The last piece of a small robot arm carries whatever tool the customer buys. Its front must follow ISO 9409-1-31.5-4-M5: 40 mm pilot, 20 mm H7 recess, four M5 on a 31.5 mm circle at 45°, and a 5 mm dowel hole, 6 mm deep, on the same circle at 0°.

Behind it is a reducer output with an 11 mm bore, eight M3 threads on a 28 mm circle starting at 22.5°, and a slot for a 3 mm dowel at 180°. The tool face must stand 8 mm ahead of that output. Grease is renewed through the centre, from the front, with the tool off. The wrist bears a zero mark at 180°, and the flange needs one on its rim that stands beside it when the joint is at zero.

Payload is 5 kg, peak torque 18 N m. The face is often bare and gets washed.

Two bolt circles, 28 and 31.5 mm, have to share an 8 mm disc. Set 22.5° apart, an M3 and an M5 are 6.05 mm between centres. Counterbores of 6 mm for the M3 heads then leave 0.55 mm of wall to the M5 threads; anything much larger would break through. They are 3.2 mm deep, so the heads lie below the tool face.

The M3 screws carry the torque by friction: 8 x 2.5 kN x 0.15 x 14 mm is 42 N m, against 18. The 3 mm dowel only sets the angle.

A stub 2 mm high and 10.96 mm in diameter centres the flange in the reducer. Through it, from the floor of the 4 mm deep recess, runs an M5 thread that takes the grease plug.

The bare face stays wet after washing, so it is turned from stainless 303, which also cuts cleanly at such thin walls.

CAD program (OpenSCAD, mm):

```openscad
// Tool flange. The tool face lies on z = 0 and faces -Z; the reducer's output is at z = 8, and the stub points to +Z.

$fn = 96;
eps = 0.1;

FLANGE = 80;
DOWEL_PRESS = 0.02;
PLAY = 0.04;
M3_CLEARANCE = 3.4;

// Reducer: output bolt circle, dowel and bore
R6_LENGTH = 24;
R6_DRIVING_D = 28;
R6_DRIVING_COUNT = 8;
R6_TURN = 157.5;  // where the output bolt circle starts
R6_PIN_ANGLE = R6_TURN + 180 / R6_DRIVING_COUNT;
R6_DOWEL = 3;
R6_BORE = 11;

GREASE_PLUG = 5;
RING_X = 44;
RING_FLOOR = 4;
J6_X = RING_X + RING_FLOOR + R6_LENGTH;

ISO_PCD = 31.5;
ISO_SCREW = 5;
ISO_DOWEL = 5;
ISO_DOWEL_DRILL = 4.8;
ISO_RECESS = 20;
RECESS_DEPTH = 4;
FLANGE_D = 40;
FLANGE_T = FLANGE - J6_X;
STUB_D = R6_BORE - PLAY;
STUB_TOP = FLANGE_T + 2;
EDGE = 0.3;

// counterbores to DIN 74 Km 3, which leave a wall to the M5 threads
FLANGE_SINK_D = 6;
FLANGE_SINK = 3.2;
ISO_DOWEL_DEPTH = 6;  // the depth at which the reamer stops, and leaves a shoulder

ZERO_MARK_D = 2;
ZERO_MARK_DEPTH = 0.3;

module ring(pcd, count, start = 0) {
    for (k = [0 : count - 1])
        rotate(start + 360 * k / count)
            translate([pcd / 2, 0, 0])
                children();
}

// Drilled upwards from the tool face, through the flange
module through(d) {
    translate([0, 0, -eps])
        cylinder(d = d, h = FLANGE_T + 2 * eps);
}

// A turned shape along Z from 0, with broken edges
module tool_flange() {
    rotate_extrude()
        polygon([
            [0, RECESS_DEPTH],
            [ISO_RECESS / 2, RECESS_DEPTH],
            [ISO_RECESS / 2, EDGE],
            [ISO_RECESS / 2 + EDGE, 0],
            [FLANGE_D / 2 - EDGE, 0],
            [FLANGE_D / 2, EDGE],
            [FLANGE_D / 2, FLANGE_T - EDGE],
            [FLANGE_D / 2 - EDGE, FLANGE_T],
            [STUB_D / 2, FLANGE_T],
            [STUB_D / 2, STUB_TOP - EDGE],
            [STUB_D / 2 - EDGE, STUB_TOP],
            [0, STUB_TOP]
        ]);
}

// One of two dimples that stand side by side when their joint is at zero.
module zero_mark() {
    rotate_extrude()
        polygon([
            [0, -1],
            [ZERO_MARK_D / 2, -1],
            [ZERO_MARK_D / 2, ZERO_MARK_DEPTH],
            [0, ZERO_MARK_DEPTH + 0.3 * ZERO_MARK_D]
        ]);
}

difference() {
    tool_flange();

    // output screws
    ring(R6_DRIVING_D, R6_DRIVING_COUNT, R6_TURN) {
        through(M3_CLEARANCE);
        translate([0, 0, -eps])
            cylinder(d = FLANGE_SINK_D, h = FLANGE_SINK + eps);
    }

    // output dowel
    ring(R6_DRIVING_D, 1, R6_PIN_ANGLE)
        through(R6_DOWEL - DOWEL_PRESS);

    // grease port
    translate([0, 0, RECESS_DEPTH - eps])
        cylinder(d = GREASE_PLUG, h = STUB_TOP - RECESS_DEPTH + 2 * eps);

    // zero mark
    translate([-FLANGE_D / 2, 0, 4])
        rotate([0, 90, 0])
            zero_mark();

    // tool screws
    ring(ISO_PCD, 4, 45)
        through(ISO_SCREW);

    // dowel
    translate([ISO_PCD / 2, 0, 0]) {
        through(ISO_DOWEL_DRILL);
        translate([0, 0, -eps])
            cylinder(d = ISO_DOWEL, h = ISO_DOWEL_DEPTH + eps);
    }
}
```
